- Shears copper winding wire, up to 1.2 mm, against the corner of a hardened anvil. It rides on the side of an air-driven ram with 15 mm of stroke.
- Datum: the ram's shoulder, which faces forward, and the ram's side face, on which the blade lies. Where they meet, a round groove in the side face, 3 mm wide and 1.5 mm deep, clears the blade's square corner.
- Two M3 threads in the side face, 8 and 22 mm ahead of the shoulder.
- The ram ends 29 mm ahead of the shoulder. The cutting edge must lie 36 mm ahead of it, in the plane of the side face; the anvil's corner passes that plane with 0.06 mm of gap.
- A channel wall runs 4 mm from the side face, with 0.02 mm of play. The channel is 12 mm high, with 0.5 mm radii in its corners.
- Cutting force up to 250 N.
- Wear part; 120 a year in new machines.

A shearing edge that works with a gap of 0.06 mm has to be hard, straight and easy to replace. I make the blade from O1 gauge plate, milled, hardened, then ground on both faces and on the bevel.

It fills the 4 mm beside the ram and is 36 long, so its heel rests on the shoulder. The 250 N of the cut go into that shoulder, at under 7 N/mm², and the two M3 screws only hold the blade flat.

The end is bevelled at 40 degrees, rising from the outer face to the edge in the ram's plane. The full-length side thus runs along the anvil, and the sheared wire end has room outside.

The height is 11 mm, to clear the radii in the channel's corners. Countersinks 7.1 wide set the screw heads 0.2 below the outer face, because that face runs 0.02 from the wall.

The part in OpenSCAD (millimetres):

```openscad
// Cutter blade. Forward is +y: the ram's shoulder lies at y = 28, its side face at x = 4,
// and the blade's outer face at x = 0.

$fn = 96;

eps = 0.01;

CLEARANCE = 3.4;  // M3
HARD_R = 0.5;  // in the inside corners of hardened pieces
RAM_H = 12;
BLADE_T = 4;
BLADE_BEVEL = 40;
BLADE_YS = [28, 64];
BLADE_SCREW_YS = [36, 50];
BLADE_SCREW_SUNK = 0.2;
BLADE_SINK_D = 2.24 * 3 + 2 * BLADE_SCREW_SUNK;

heel = BLADE_YS[1] - BLADE_T / tan(BLADE_BEVEL);

// A through hole along z with a 90 degree countersink at z = 0.
module countersunk_hole(r, sink_r, depth) {
    rotate_extrude()
        polygon([
            [0, -eps],
            [sink_r + eps, -eps],
            [r, sink_r - r],
            [r, depth + eps],
            [0, depth + eps]
        ]);
}

difference() {
    linear_extrude(RAM_H - 2 * HARD_R, center = true)
        polygon([
            [0, BLADE_YS[0]],
            [BLADE_T, BLADE_YS[0]],
            [BLADE_T, BLADE_YS[1]],
            [0, heel]
        ]);

    for (y = BLADE_SCREW_YS)
        translate([0, y, 0])
            rotate([0, 90, 0])
                countersunk_hole(CLEARANCE / 2, BLADE_SINK_D / 2, BLADE_T);
}
```
